The frame holds the motor, lead screw and slider of a linear micro servo on its circuit board, in dry or damp air. Datum: middle of the board's top face; x along the screw, y toward the motor, h up.
- Board, 0.6 mm thick: 1 mm holes at (±7.35, −4.75), (0.1, 4.7), (7.1, 4.7) for 0.8×2.5 mm thread-forming screws; locating hole 0.75 mm at (−7.65, −2.3), slot 1.3×1 mm at (7.5, 1.88); mounting holes 1.1 mm at (±7.1, ±6.55), whose screws have 2 mm heads that the frame must clear.
- Screw axis y −2.3, h 3: bearing 3×1 mm centred at x −8.4, thrust 3.2 N both ways; 1.85 mm collar outside it; flanged bush 1.5×1 mm, outer face at x 8.95.
- Motor can 4×11.5 mm, axis y 1.88, h 3, front shoulder x 7.7. It turns the screw through spur gears of module 0.2, 9 and 33 teeth, which run from 4.11 to 4.31 mm between centres.
- Slider 4.2 mm long, 2.75 mm wide up to h 1.9, then 2 mm wide with 0.5 mm rounds up to h 3.75, hard stops ±5.4 mm about x 0.35; tab 0.95 mm, upward.
- 100,000 a year.

One part must place two shafts, the slider and the board, so everything is in a single PA6 injection moulding that draws upward off the board's face. Short slides at the ends form the screw's holes.

The slider runs in a channel with 0.6 mm walls. Its slot is 4.2 + 10.8 = 15 mm long, so the ends are the stops, and 1.15 mm wide, 0.1 mm clear of the tab at each side.

The bearing drops into a 2.95 mm pocket through a 2.85 mm mouth. Nylon springs enough for the ring to click in and stay. A 2.1 mm hole clears the collar.

Three cradles place the motor and a low wall stops its shoulder. Two hoops of 4.06 mm bore sit low, so they press the can's crown by 0.08 mm and leave its sides free. No cradle lies under a hoop, so no side core is needed there.

Four bosses have 0.65 mm pilot holes. Dowels of 0.7 and 0.95 mm fit the board with 0.05 mm play.

CAD program (CadQuery, mm):

```python
"""Frame."""

import math
import cadquery as cq

BOARD_W = 16
AXIS_H, SCREW_Y = 3, -2.3
MODULE = 0.2
PINION_TEETH = 9
GEAR_TEETH = 33
CENTRES = MODULE * (PINION_TEETH + GEAR_TEETH) / 2 - 0.02  # set close, for the play that the bearings give back
MOTOR_Y = SCREW_Y + CENTRES
LEAD_IN, EDGE_BREAK = 0.1, 0.05
DRAFT, SHUT_OFF = 1, 3  # degrees; the second where the mould's halves meet, at the sides of the hoops
CHANNEL_X0, CHANNEL_X1, CHANNEL_W, CHANNEL_H, SHOULDER_R, END_R = -9.5, 8.8, 4.2, 4.5, 1.5, 0.45
BAND_X1, BAND_T = -7.4, 0.12  # the channel swells round the ball bearing
WALL, CORNER_R, LIGHTENING_L = 0.6, 0.2, 0.8
SLOT_X0, SLOT_X1, SLOT_W, SLOT_R = -7.15, 7.85, 1.15, 0.3
ROOM_L = SLOT_X1 - SLOT_X0 + 0.2
POCKET_X, POCKET_L, POCKET_MOUTH = -8.4, 1, 2.85
POCKET_D, COLLAR_HOLE_D, RING_HOLE_D = 2.95, 2.1, 1.7
BUSH_SEAT_D, SPOT_FACE_D, SPOT_FACE_X = 1.45, 2, 8.7
HOOP_XS, HOOP_W, HOOP_R = (-0.5, 5.3), 1.6, 2.45
HOOP_BORE, HOOP_GRIP = 4.06, 0.08  # clear of the can at its sides and tight at its crown, so that the cradles alone place the motor
HOOP_BLEND_R = 1.2
RAIL_X0, RAIL_X1, RAIL_Y0, RAIL_Y1, RAIL_H = -3.2, 8.5, 3.95, 4.55, 2
BOSS_D, BOSS_HOLE_D, BOSS_BLEND_R, BOSS_EDGE_R = 1.9, 0.65, 0.25, 0.2
BOSS_SETBACK = 0.15  # of each boss from its screw: it leaves room for 2 mm heads on the mounting holes
SCREW_SIDE_BOSSES = [(-7.35, -4.75), (7.35, -4.75)]
MOTOR_SIDE_BOSSES = [(0.1, 4.7), (7.1, 4.7)]
BOSSES = SCREW_SIDE_BOSSES + MOTOR_SIDE_BOSSES
NOSE_SEAT_D = 2.9
DOWELS, DOWEL_DS, DOWEL_L = [(-7.65, SCREW_Y), (7.5, MOTOR_Y)], (0.7, 0.95), 0.55
DOWEL_PAD_D = 1.3
SLIDER_X = (SLOT_X0 + SLOT_X1) / 2
MOTOR_X = 7.7
CAN_D = 4
HOOP_H = AXIS_H - HOOP_GRIP - (HOOP_BORE - CAN_D) / 2  # the middle of the hoops' bore


def along_x(x, y=0, z=0):
    """A workplane square to the screw: its u is Y, its v is Z."""
    return cq.Workplane("YZ", origin=(x, y, z))


def trapezoid(width, height, draft):
    """Corners of a trapezoid that stands on the middle of its base."""
    top = width / 2 - height * math.tan(math.radians(draft))
    return [(-width / 2, 0), (width / 2, 0), (top, height), (-top, height)]


def make_channel_room():
    """The slider's room under the channel's roof, and the lightening pocket under the bearing."""
    room = (
        cq.Workplane(origin=(SLIDER_X, SCREW_Y, 0))
        .rect(ROOM_L, CHANNEL_W - 2 * WALL)
        .extrude(CHANNEL_H - WALL, taper=DRAFT)
        .faces(">Z").edges("|X").fillet(SHOULDER_R - WALL)
        .faces("<X or >X").edges("not <Z").fillet(CORNER_R)
    )
    lightening = (
        cq.Workplane(origin=(CHANNEL_X0 + WALL + LIGHTENING_L / 2, SCREW_Y, 0))
        .rect(LIGHTENING_L, CHANNEL_W - 2 * WALL)
        .extrude(AXIS_H - POCKET_D / 2 - WALL)
        .edges("|Z").fillet(1.5 * CORNER_R)
        .faces(">Z").edges().fillet(CORNER_R)
    )
    return room.union(lightening)


def make_hoop_band(x):
    """The slice of the frame that a hoop takes up: it narrows toward the crown."""
    crown = AXIS_H + HOOP_R
    return (
        cq.Workplane("XZ", origin=(x, BOARD_W / 2, 0))
        .polyline(trapezoid(HOOP_W + 2 * crown * math.tan(math.radians(SHUT_OFF)), crown, SHUT_OFF))
        .close()
        .extrude(BOARD_W)
    )


def make_hoop_room(x):
    """The room in a hoop, open to the underside: no cradle lies under a hoop, so that the frame needs no side core here."""
    return (
        along_x(x - HOOP_W, MOTOR_Y)
        .moveTo(MOTOR_Y - RAIL_Y0, 0)
        .lineTo(RAIL_Y0 - MOTOR_Y, 0)
        .lineTo(HOOP_BORE / 2, HOOP_H)
        .threePointArc((0, HOOP_H + HOOP_BORE / 2), (-HOOP_BORE / 2, HOOP_H))
        .close()
        .extrude(2 * HOOP_W)
        .intersect(make_hoop_band(x))
    )


def make_cradle_room():
    """The room under the motor's cradles, which keeps their wall even."""
    length = MOTOR_X - RAIL_X0 - WALL
    can = along_x(RAIL_X0 + WALL, MOTOR_Y, AXIS_H).circle(CAN_D / 2 + WALL).extrude(length)
    pad = (
        cq.Workplane(origin=(DOWELS[1][0] + DOWEL_PAD_D / 2, DOWELS[1][1], 0))
        .slot2D(2 * DOWEL_PAD_D, DOWEL_PAD_D)
        .extrude(RAIL_H)
    )
    return (
        along_x(RAIL_X0 + WALL, MOTOR_Y, RAIL_H / 2)
        .rect(2 * (RAIL_Y0 - MOTOR_Y), RAIL_H)
        .extrude(length)
        .cut(can)
        .edges("|X").edges(">Z").fillet(CORNER_R)
        .cut(pad)
    )


def make_hoop(x):
    shoulder = SCREW_Y + CHANNEL_W / 2 - SHOULDER_R - MOTOR_Y - LEAD_IN
    # the middle of the blend between the hoop's round and the shoulder's
    r1, r2 = HOOP_R + HOOP_BLEND_R, SHOULDER_R + HOOP_BLEND_R
    d = math.hypot(shoulder, EDGE_BREAK)
    a = (d**2 + r1**2 - r2**2) / (2 * d)
    h = math.sqrt(r1**2 - a**2)
    u = (a * shoulder - h * EDGE_BREAK) / d
    v = (-a * EDGE_BREAK - h * shoulder) / d
    blend_start = (u * HOOP_R / r1, v * HOOP_R / r1)
    blend_end = (shoulder + (u - shoulder) * SHOULDER_R / r2, -EDGE_BREAK + (v + EDGE_BREAK) * SHOULDER_R / r2)
    return (
        along_x(x - HOOP_W, MOTOR_Y, AXIS_H)
        .moveTo(shoulder, -AXIS_H)
        .lineTo(HOOP_R, -AXIS_H)
        .lineTo(HOOP_R, 0)
        .tangentArcPoint(blend_start, relative=False)
        .tangentArcPoint(blend_end, relative=False)
        .tangentArcPoint((shoulder, SHOULDER_R - EDGE_BREAK), relative=False)
        .close()
        .extrude(2 * HOOP_W)
        .intersect(make_hoop_band(x))
    )


def make_channel(x1, swell=0):
    """The channel's outside as far as x1, with draft and round edges on its ends."""
    length = x1 - CHANNEL_X0
    side = (
        cq.Workplane("XZ", origin=(CHANNEL_X0 + length / 2, BOARD_W, 0))
        .polyline(trapezoid(length, 2 * CHANNEL_H, DRAFT))
        .close()
        .extrude(2 * BOARD_W)
    )
    return (
        along_x(CHANNEL_X0, SCREW_Y)
        .polyline(trapezoid(CHANNEL_W + 2 * swell, CHANNEL_H + swell, DRAFT))
        .close()
        .extrude(length)
        .edges("|X").edges(">Z").fillet(SHOULDER_R + swell)
        .intersect(side)
        .faces("<X or >X").edges("not <Z").fillet(END_R)
    )


channel, band = make_channel(CHANNEL_X1), make_channel(BAND_X1 + END_R / 2, BAND_T)
hoops = [make_hoop(x) for x in HOOP_XS]
rooms = [make_channel_room(), make_cradle_room(), *[make_hoop_room(x) for x in HOOP_XS]]
front, back = SCREW_Y - CHANNEL_W / 2 + LEAD_IN, SCREW_Y + CHANNEL_W / 2
posts = [(x, y - math.copysign(BOSS_SETBACK, y)) for x, y in BOSSES]

# the motor's bed with its rail, and four screw bosses, blended into the rail and into the channel's front wall
frame = cq.Workplane(origin=(RAIL_X0, back - WALL / 2, 0)).box(
    RAIL_X1 - RAIL_X0, RAIL_Y1 - back + WALL / 2, RAIL_H, centered=False
)
frame = frame.union(
    cq.Workplane(origin=(CHANNEL_X0 + END_R, front, 0)).box(RAIL_X1 - CHANNEL_X0 - END_R, WALL, RAIL_H, centered=False)
)
for x, y in posts[:len(SCREW_SIDE_BOSSES)]:
    frame = frame.union(
        cq.Workplane()
        .moveTo(x - BOSS_D / 2, front + WALL / 2)
        .lineTo(x - BOSS_D / 2, y)
        .threePointArc((x, y - BOSS_D / 2), (x + BOSS_D / 2, y))
        .lineTo(x + BOSS_D / 2, front + WALL / 2)
        .close()
        .extrude(RAIL_H)
    )
for x, y in posts[len(SCREW_SIDE_BOSSES):]:
    frame = frame.union(cq.Workplane(origin=(x, y, 0)).circle(BOSS_D / 2).extrude(RAIL_H))


def is_root(edge):
    c = edge.Center()
    return (
        min(abs(c.y - front), abs(c.y - RAIL_Y1)) < 1e-6
        and any(math.dist((c.x, c.y), p) < 0.6 * BOSS_D for p in posts)
        and c.x < RAIL_X1 - BOSS_BLEND_R
    )


frame = frame.edges("|Z").filter(is_root).fillet(BOSS_BLEND_R)
frame = (
    frame.faces(">Z").edges()
    .filter(lambda e: e.Center().y > RAIL_Y1 - LEAD_IN or e.Center().y < front + LEAD_IN)
    .fillet(BOSS_EDGE_R)
)

# cradles of the can's radius, with a lead-in, up to the front wall that its shoulder stops on
frame = frame.cut(
    cq.Workplane(origin=(0, MOTOR_Y, AXIS_H))
    .polyline([
        (RAIL_X0, 0),
        (RAIL_X0, CAN_D / 2 + LEAD_IN),
        (RAIL_X0 + 3 * LEAD_IN, CAN_D / 2),
        (MOTOR_X, CAN_D / 2),
        (MOTOR_X, NOSE_SEAT_D / 2),
        (RAIL_X1, NOSE_SEAT_D / 2),
        (RAIL_X1, 0),
    ])
    .close()
    .revolve(360, (0, 0, 0), (1, 0, 0))
)

# the channel, and two hoops that press the can into the cradles
for part in (channel, band, *hoops):
    frame = frame.union(part)
for room in rooms:
    frame = frame.cut(room)

# slot for the tab
frame = frame.cut(
    cq.Workplane(origin=(SLIDER_X, SCREW_Y, CHANNEL_H - 2 * WALL))
    .rect(SLOT_X1 - SLOT_X0, SLOT_W)
    .extrude(4 * WALL)
    .edges("|Z").fillet(SLOT_R)
)

# bearing pocket, open to the top: its seat wraps the ring past the middle, so that the ring cannot lift
pocket = along_x(POCKET_X - POCKET_L / 2, SCREW_Y, AXIS_H)
frame = frame.cut(pocket.circle(POCKET_D / 2).extrude(POCKET_L))
frame = frame.cut(
    along_x(POCKET_X - POCKET_L / 2, SCREW_Y, AXIS_H + CHANNEL_H / 2).rect(POCKET_MOUTH, CHANNEL_H).extrude(POCKET_L)
)

# along the screw: holes that clear the collar and the inner ring, and the bush's seat with its spot face
for d, x0, x1 in (
    (COLLAR_HOLE_D, CHANNEL_X0, POCKET_X),
    (RING_HOLE_D, POCKET_X, SLOT_X0),
    (BUSH_SEAT_D, SLOT_X1, CHANNEL_X1),
    (SPOT_FACE_D, SPOT_FACE_X, CHANNEL_X1),
):
    frame = frame.cut(along_x(x0, SCREW_Y, AXIS_H).circle(d / 2).extrude(x1 - x0))

# pilot holes of the frame screws, with their lead-ins
for x, y in BOSSES:
    frame = frame.cut(cq.Workplane(origin=(x, y, 0)).circle(BOSS_HOLE_D / 2).extrude(RAIL_H))
    lead_in = cq.Solid.makeCone(BOSS_HOLE_D / 2 + LEAD_IN, BOSS_HOLE_D / 2, 2 * LEAD_IN, cq.Vector(x, y, 0))
    frame = frame.cut(cq.Workplane(obj=lead_in))

# two dowels that place it on the board
for (x, y), d in zip(DOWELS, DOWEL_DS):
    frame = frame.union(
        cq.Workplane(origin=(x, y, -DOWEL_L))
        .circle(d / 2)
        .extrude(DOWEL_L)
        .faces("<Z").edges().chamfer(1.5 * LEAD_IN)
    )

result = frame
```
